In a servo motor's optical encoder this part positions the light source, the glass mask and the circuit board round a 24 mm disc, at about 95 °C, and lets the whole set be turned 6° each way for adjustment. With the motor's deck face and axis as datum, and angles anticlockwise as seen from the motor, a 15 H7 hole gives the centre and ends at a bearing 2 mm deep, two M2 screws enter at 15 mm radius (0° and 180°), an 8.5 mm hub passes through, with a 12 mm flange from 4 to 5.2 mm off the deck, and the disc's marked face is at 5.2 mm; the 6 x 4 x 0.35 mm mask must sit 0.25 mm short of it at 10 mm radius (270°), with a 4 mm emitter, 3.4 mm long, behind it whose two 0.45 mm leads, 2.54 mm apart, turn towards the board at 15.4 mm. The board is 1.2 mm thick and its near face is at 7.4 mm, with 2 mm holes for 1.7 x 6 mm screws at 15 mm radius (45° and 225°) and 1.6 mm guide holes at 135° and 315°; its socket for the leads stands 3 mm high towards the deck and takes in 2.4 mm of them; the room is 35 mm across, and 10,000 are made a year.

The optics need seats that hold still when hot, in a shape full of posts and pockets. Moulded PPS-GF40 does both. Moulding alone is not true enough for the centre, so the 14.98 mm pilot is turned afterwards.

A plate 34.6 mm across and 1.5 mm thick lies on the deck. Its two curved slots, 2.3 mm wide, give the 6° of swing. One holder carries emitter and mask, so they stay in line when the base turns. The mask's seat is 4.6 mm from the deck, which puts its face at 4.95 mm, and the pocket's lip stops 0.1 mm short of that, clear of the disc. Walls beside the leads guide them to the board.

Four posts, 5.9 mm high, stand outside the disc with at least 1.1 mm to spare. Two have 1.45 mm pilot holes for thread-forming screws; two end in 1.5 mm pegs that guide the board before the leads plug in.

The model, in CadQuery:

```python
"""Encoder base. Carries emitter, mask and board; z = 0 lies on the motor's deck, and disc and board lie towards -z."""

import math
import cadquery as cq

DRAFT = 1
CAST_R = 1
LEAD_IN = 0.3
MOULD_PLAY = 0.1  # on each side of the emitter and across the mask's width; the mask's length has 0.15 a side, the leads 0.05
BASE_D, BASE_T, BASE_BORE, BASE_PILOT_D, BASE_PILOT_H = 34.6, 1.5, 12, 14.98, 1.8  # the pilot is turned
BASE_SLOT_R, BASE_SLOT_W, BASE_SWING = 15, 2.3, 6  # a 4 mm bit on the base screws passes the disc by 1
POST_R, POST_D, POST_H, POST_HOLE, POST_HOLE_H = 15, 3.6, 5.9, 1.45, 5.4  # pilots for thread-forming screws in glass-filled PPS
PEG_POST_D, PEG_D, PEG_H = 3, 1.5, 3.4  # the pegs guide the board before the emitter's leads reach their socket
SCREW_POSTS, PEG_POSTS = 45, 135
OPTIC_R = 10  # middle of the six tracks; the 2000 lines are the outermost, at radius 11
EMITTER_D = 4
EMITTER_SEAT = 1
EMITTER_PITCH = 2.54
EMITTER_LEAD_D = 0.45
EMITTER_LEAD_R = 15.4
HOLDER_W, HOLDER_L, MASK_SEAT, MASK_LIP, GUIDE_T, GUIDE_H = 8, 6.4, 4.6, 0.25, 1, 2.4
MASK_W = 6
MASK_L = 4
MASK_T = 0.35


def polar(radius, angle):
    return radius * math.cos(math.radians(angle)), radius * math.sin(math.radians(angle))


def lean(height, angle):
    return height * math.tan(math.radians(angle))


BOARD_SCREWS = [polar(POST_R, SCREW_POSTS + turn) for turn in (0, 180)]
BOARD_PEGS = [polar(POST_R, PEG_POSTS + turn) for turn in (0, 180)]


def posts(points, diameter):
    """Drafted posts under the base, with the given diameter at their ends."""
    return (
        cq.Workplane("XY", origin=(0, 0, -BASE_T))
        .pushPoints(points)
        .circle(diameter / 2 + lean(POST_H, DRAFT))
        .extrude(-POST_H, taper=DRAFT)
    )


channel = EMITTER_PITCH + EMITTER_LEAD_D + MOULD_PLAY
guide_l = EMITTER_LEAD_R + GUIDE_T - OPTIC_R

pilot = cq.Workplane("XY").circle(BASE_PILOT_D / 2).extrude(BASE_PILOT_H).edges(">Z").chamfer(LEAD_IN)
base = (
    cq.Workplane("XY")
    .circle(BASE_D / 2)
    .extrude(-BASE_T, taper=DRAFT)
    .union(pilot)
    .faces(">Z")
    .workplane()
    .hole(BASE_BORE)
)

slot_in, slot_out = BASE_SLOT_R - BASE_SLOT_W / 2, BASE_SLOT_R + BASE_SLOT_W / 2
slot = (
    cq.Workplane("XY")
    .moveTo(*polar(slot_out, -BASE_SWING))
    .threePointArc((slot_out, 0), polar(slot_out, BASE_SWING))
    .tangentArcPoint(polar(slot_in, BASE_SWING), relative=False)
    .threePointArc((slot_in, 0), polar(slot_in, -BASE_SWING))
    .tangentArcPoint(polar(slot_out, -BASE_SWING), relative=False)
    .close()
    .extrude(-BASE_T)
)
base = base.cut(slot).cut(slot.rotate((0, 0, 0), (0, 0, 1), 180))

base = base.union(posts(BOARD_SCREWS, POST_D)).union(posts(BOARD_PEGS, PEG_POST_D))
post_ends = cq.Workplane("XY", origin=(0, 0, -BASE_T - POST_H))
screw_holes = post_ends.pushPoints(BOARD_SCREWS).circle(POST_HOLE / 2).extrude(POST_HOLE_H)
pegs = post_ends.pushPoints(BOARD_PEGS).circle(PEG_D / 2).extrude(-PEG_H)
base = base.cut(screw_holes).union(pegs).edges("<Z").chamfer(LEAD_IN)

# holder for emitter and mask
holder = (
    cq.Workplane("XY", origin=(0, -OPTIC_R, -BASE_T))
    .placeSketch(cq.Sketch().rect(HOLDER_W, HOLDER_L).vertices().fillet(CAST_R))
    .extrude(BASE_T - MASK_SEAT - MASK_LIP, taper=DRAFT)
)
# its walls run on along the leads, and clock them to their socket
guides = (
    cq.Workplane("XY", origin=(0, -OPTIC_R - guide_l / 2, -BASE_T))
    .rect(channel + 2 * GUIDE_T, guide_l)
    .extrude(-GUIDE_H)
)
base = base.union(holder).union(guides)

emitter = (
    cq.Workplane("XY", origin=(0, -OPTIC_R, -EMITTER_SEAT))
    .circle(EMITTER_D / 2 + MOULD_PLAY)
    .extrude(-MASK_SEAT)
)
leads = (
    cq.Workplane("XY", origin=(0, -OPTIC_R - guide_l / 2, -EMITTER_SEAT))
    .rect(channel, guide_l)
    .extrude(-MASK_SEAT)
)
mask = (
    cq.Workplane("XY", origin=(0, -OPTIC_R, -MASK_SEAT))
    .rect(MASK_W + 2 * MOULD_PLAY, MASK_L + 3 * MOULD_PLAY)
    .extrude(-MASK_T)
)
base = base.cut(emitter).cut(leads).cut(mask)

result = base
```
